- Purpose: with its partner, holds down the refractory cap and the dry lining round a crucible when the furnace lies at 95°. Push taken as 300 N in all.
- Datum: the crucible's axis and the deck's top face.
- Cap: outside 420 mm, inside 330 mm, flush with the deck.
- Crucible: 320 mm across, standing 27 mm above the deck; nothing may touch it.
- Threads for this half: three M8 at a radius of 287.5 mm, at 22.5° toward the spout and at 22.5° and 67.5° toward the rear, from straight sideways.
- The spout needs 27° free on each side of the front. A splash guard's foot starts 310 mm from the middle plane.
- A 10 kHz field: no metal loop may close round the axis.
- Two per furnace, one each side, 120 a year.

The ring must reach over the cap without touching the crucible. A bore of 360 mm laps the cap by 30 mm and leaves 20 mm round the crucible. The outside is 615 mm, which gives the screws 20 mm of edge and stays 2.5 mm off the splash guard's foot.

A full ring would be a shorted turn in the field. The opening for the spout breaks the loop. At the rear each half stops 3 mm short of the middle plane, which leaves a 6 mm gap between them.

I choose 6 mm stainless steel 304: it isn't magnetic, so the field heats it less than mild steel, and it resists scale without paint. It is flat, with plain 9 mm holes and no countersinks. One laser-cut shape therefore serves on both sides, turned over.

The part in FreeCAD (millimetres):

```python
"""Mouth ring half, the one at +x.

Drawn where it lies in the furnace: x = 0 in the middle, y = 0 on the front panel, z = 0 on the floor.
The crucible's axis is at y = 355, and the deck's top face at z = 808.
"""

import FreeCAD as App
import Part
from FreeCAD import Vector
from math import cos, radians, sin, sqrt

BODY_DEEP = 710
BODY_Z = (245, 798)
POT_Y = BODY_DEEP / 2
DECK_T = 10
DECK_SLIT = 6
SLIT_ANGLE = 27
DECK_Z = BODY_Z[1] + DECK_T
MOUTH_RING_D, MOUTH_RING_BORE, MOUTH_RING_PCD, MOUTH_RING_T = 615, 360, 575, 6
YOKES = 8
UP = Vector(0, 0, 1)

CLEAR = {3: 3.4, 4: 4.5, 5: 5.5, 6: 6.6, 8: 9, 10: 11, 12: 13.5, 16: 17.5}
POT = Vector(0, POT_Y, DECK_Z)
YOKE_ANGLES = [(k + 0.5) * 360 / YOKES for k in range(YOKES)]
RING_SCREWS = YOKE_ANGLES[:2] + YOKE_ANGLES[7:]


def arc_points(diameter):
    """Start, middle and end of an arc about the pot, from the spout slit round to the middle slit."""
    radius, margin = diameter / 2, DECK_SLIT / 2
    reach = sqrt(radius**2 - margin**2)
    a = radians(SLIT_ANGLE)
    return [
        POT + Vector(reach * sin(a) + margin * cos(a), -reach * cos(a) + margin * sin(a), 0),
        POT + Vector(radius, 0, 0),
        POT + Vector(margin, reach, 0),
    ]


outer = arc_points(MOUTH_RING_D)
inner = arc_points(MOUTH_RING_BORE)
outline = Part.Wire([
    Part.Arc(*outer).toShape(),
    Part.LineSegment(outer[2], inner[2]).toShape(),
    Part.Arc(*reversed(inner)).toShape(),
    Part.LineSegment(inner[0], outer[0]).toShape(),
])
part = Part.Face(outline).extrude(UP * MOUTH_RING_T)

for angle in RING_SCREWS:
    a = radians(angle)
    seat = POT + Vector(cos(a), sin(a), 0) * (MOUTH_RING_PCD / 2)
    part = part.cut(Part.makeCylinder(CLEAR[8] / 2, MOUTH_RING_T, seat, UP))

result = part
Part.show(result)
```
